A spring pulls the two discs of a vacuum gate together whenever the gate is free to move. It is too long for the disc it sits in, so it needs a holder. Depths count from that disc's outer face.

- The disc is 8 mm thick, with a central 32 mm hole and a 38 mm recess, 1.5 mm deep, in the outer face.
- The spring is 28 mm outside, of 2.5 mm wire. It must be 14.3 mm long with the gate shut, and then pushes with 141 N.
- Its outer end bears on a 28 mm retainer, 4.5 mm deep with the gate shut and 0.9 mm deep with the discs together. The retainer's 12 mm post runs down the axis to the second disc.
- With the discs together, the second disc's inner face is 20.4 mm deep.

It works in ultra-high vacuum at up to 150 °C, without grease, for 20,000 cycles between services. We need 300 a year.

The depth is tight. The spring's foot must lie 4.5 + 14.3 = 18.8 mm deep, and the second disc comes up to 20.4 mm. A 1.2 mm floor makes the cup 20 mm long and leaves 0.4 mm.

That floor is thick enough because the spring stands close to the wall. Its 141 N acts 1.75 mm in from the 29 mm bore: 141 × 1.75/(π × 29) = 2.7 N·mm per mm, or 6 × 2.7/1.2² = 11 MPa. The 29 mm bore guides the spring with 0.5 mm all round and lets the retainer in. A 16 mm hole in the floor clears the post by 2 mm.

A 37.6 mm rim, 1.5 mm thick, hangs in the disc's recess and finishes level with its face. The spring pulls the rim home, so the cup needs no screw or weld and drops in with 0.1 mm of play.

It is turned from 304 bar, which stays clean in vacuum without a coating.

The model, in CadQuery:

```python
"""Spring cup, rim up. Heights count from the underside of its floor, which lies 20 mm deep from the disc's outer face."""

import cadquery as cq

RUN = 0.05
CUP_D, CUP_BORE, CUP_L, CUP_FLOOR, CUP_RIM = 32, 29, 20, 1.2, (38, 1.5)
RETAINER_D = 12
CUP_OUT = [(CUP_D / 2 - 0.5, 0), (CUP_D / 2 - RUN, 0.5), (CUP_D / 2 - RUN, CUP_L - CUP_RIM[1]), (CUP_RIM[0] / 2 - 0.2, CUP_L - CUP_RIM[1]), (CUP_RIM[0] / 2 - 0.2, CUP_L)]
CUP_IN = [(RETAINER_D / 2 + 2, 0), (RETAINER_D / 2 + 2, CUP_FLOOR), (CUP_BORE / 2, CUP_FLOOR), (CUP_BORE / 2, CUP_L)]

result = (
    cq.Workplane("XZ")
    .polyline(CUP_OUT + CUP_IN[::-1])
    .close()
    .revolve(360, (0, 0), (0, 1))
)
```
